A shaker's sheet-metal box hangs on a frame, 726 mm square and 214 mm high. We need its corner uprights.
- Datum: the underside of the frame. The bottom rails are 30 × 30 × 4 angles of mild steel whose upright legs end at 30 mm. The top rails mirror them, and their legs end at 184 mm.
- Flat panels lie against both outer faces of every corner, so nothing may stand proud there.
- Fans and cables need the space inside the box.
- The upright carries sheet metal and a hand leaning on the cover, say 300 N.
- It must also conduct earth from the bottom rails to the top ones.
- Indoor air; 80 a year.

The upright fills the 154 mm between two rails, keeps two outer faces flat and passes earth upward. An angle does all three. I use the rails' own 30 × 30 × 4 section in S235, so the 4 mm legs meet edge to edge and the outer faces run through flush for the panels. The inside of the corner stays open.

Strength doesn't decide the section: 300 N on 224 mm² is 1.3 MPa. A thinner angle would do, but it would add a second stock size and a step at each weld.

The piece is sawn square at both ends to 154 mm and has no holes, since the panels screw to the rails. It is welded from the inside, which keeps beads off the panel faces and gives a metal path for earth. The frame is zinc-plated after welding, so that path stays open to the bare panels.

The part in CadQuery (millimetres):

```python
"""Frame post. Z = 0 is its lower end, 30 mm above the underside of the frame; the origin is the outer corner."""

import cadquery as cq

FRAME_H = 214
ANGLE_W = 30
ANGLE_T = 4

FRAME_POST_L = FRAME_H - 2 * ANGLE_W


def make_frame_post():
    return (
        cq.Workplane("XY")
        .polyline([(0, 0), (ANGLE_W, 0), (ANGLE_W, ANGLE_T), (ANGLE_T, ANGLE_T), (ANGLE_T, ANGLE_W), (0, ANGLE_W)])
        .close()
        .extrude(FRAME_POST_L)
    )


result = make_frame_post()
```
